This is the moving half of a telescopic landing leg on a parachute-landed aeroplane. Lengths run down the leg from the middle of its knuckle, which is pinned fast to an axle and does not turn. Two plain bushes with an 18.1 mm bore guide the part, at 152 to 172 and 216 to 236 mm. They sit in a leg tube of 22 x 20 mm, aluminium 7075-T6, which is supported from inside down to 60 mm. A gas spring, 15 mm across, lies inside it from 60 to 185 mm and must not rub. The spring's rod pushes on a plug that will be turned to suit your part. A rubber foot, 17.5 mm in bore, is pushed on the lower end, centred at 343.4 mm. The part moves up by 90 mm, and a fixed shoulder of 19.9 mm diameter ends at 60 mm. Landing pushes the foot with 580 N along the leg and 260 N across it. Grit and wet grass get on it. Two per aircraft make 40 a year.

Bending decides this part. With the leg extended, 260 N act 107 mm below the lower bush: 28 N m.

A drawn tube of 18 x 16.5 mm runs in the bushes with 0.1 mm of play and leaves 0.75 mm all round the gas spring at rest. Its section modulus is 168 mm³, so the stress is 166 MPa. Aluminium 7075-T6 yields at three times that, which leaves room for a rougher landing than the one assumed.

A landing sets the gap round the gas spring. The 260 N also bend the leg tube, and the slider goes with it. A leg tube of 22 x 20 mm bends 1.9 mm at the spring's lower end, where a slider of 18 x 15.6 mm has a gap of only 0.3 mm, so the spring would rub. No slider for 18.1 mm bushes clears it: even with no wall at all, the gap would be 1.5 mm.

So the leg tube must be stiffer, and its designer is asked for 26 x 20 mm, which adds 87 g to each leg. Its bore stays, and with it the bushes, the shoulder and the foot. It then bends 0.48 mm at the spring's lower end, and 0.27 mm of this slider's gap is left. The leg tube must also be bonded to the shoulder: 0.1 mm of play over the 30 mm that they share would let it tilt by another 0.5 mm there. The plug is turned to 16.4 mm.

The tube runs from 150 to 343.4 mm, so it is 193.4 mm long. Its upper end stands 2 mm above the upper bush when extended, so both bushes are fully used. After 90 mm it meets the shoulder, which makes a solid stop.

Drawn tube needs no turning, so the only cuts are square ends. Anodising gives the sliding surface a hard skin against grit.

The part in FreeCAD (millimetres):

```python
"""Leg slider. z = 0 is its upper end, 150 mm down the leg from the knuckle; z runs on down the leg."""

import math
import FreeCAD as App
import Part
from FreeCAD import Vector

PITCH = 13
FUSELAGE = [
    (230, 64, 124, 58, 108),
    (330, 65, 126, 58, 113),
    (450, 65, 127, 58, 115),
    (900, 65, 127, 58, 115),
    (1215, 64, 119, 58, 115),
    (1290, 62, 114, 58, 118),
    (1390, 57, 105, 58, 103),
    (1490, 53, 94, 58, 75),
    (1620, 50, 78, 58, 48),
    (1706, 48, 67, 58, 34),
    (1782, 32, 55, 50, 20),
]
SKID_X = 1318
SKID_DROP = 34
LEG_X, LEG_Z, LEG_KNEE, LEG_BEND, LEG_SWEEP = 260, -60, 134, 74, 31
SPIGOT_END = 60
SLIDER_D = 18
SLIDER_BORE = 16.5  # clears the 15 mm gas spring when a landing bends the leg tube
STROKE = 90
FOOT_R = 12


def sin(angle):
    return math.sin(math.radians(angle))


def cos(angle):
    return math.cos(math.radians(angle))


OUT = Vector(0, 1, 0)


def station(x):
    """Flat, half width, top and depth at x, on smooth curves through the rows that never overshoot them."""
    rates = [[(v - u) / (b[0] - a[0]) for u, v in zip(a[1:], b[1:])] for a, b in zip(FUSELAGE, FUSELAGE[1:])]
    slopes = [rates[0], *([2 * p * q / (p + q) if p * q > 0 else 0 for p, q in zip(a, b)] for a, b in zip(rates, rates[1:])), rates[-1]]
    k = min(max(sum(row[0] <= x for row in FUSELAGE) - 1, 0), len(rates) - 1)
    h = FUSELAGE[k + 1][0] - FUSELAGE[k][0]
    t = (x - FUSELAGE[k][0]) / h
    return [(1 + 2 * t) * (1 - t) ** 2 * a + t * (1 - t) ** 2 * h * p + t * t * (3 - 2 * t) * b + t * t * (t - 1) * h * q
            for a, b, p, q in zip(FUSELAGE[k][1:], FUSELAGE[k + 1][1:], slopes[k], slopes[k + 1])]


SOLE = App.Placement(Vector(SKID_X, 0, -station(SKID_X)[3] - SKID_DROP), App.Rotation(Vector(0, 1, 0), -PITCH))
POSE = App.Placement(Vector(SKID_X, 0, 0), App.Rotation()) * SOLE.inverse()
LEG_TOWARD = Vector(sin(LEG_SWEEP), 0, -cos(LEG_SWEEP))
LEG_WAY = OUT * cos(LEG_BEND) + LEG_TOWARD * sin(LEG_BEND)
LEG_CORNER = Vector(LEG_X, LEG_KNEE, LEG_Z)
LEG_L = round((POSE.multVec(LEG_CORNER).z - FOOT_R) / (LEG_WAY.x * sin(PITCH) - LEG_WAY.z * cos(PITCH)), 1)  # from the knuckle to the foot's centre
SLIDER_TOP = SPIGOT_END + STROKE
d = SLIDER_D
bore = SLIDER_BORE
length = LEG_L - SLIDER_TOP

pipe = Part.makeCylinder(d / 2, length).cut(Part.makeCylinder(bore / 2, length))

result = pipe
Part.show(result)
```
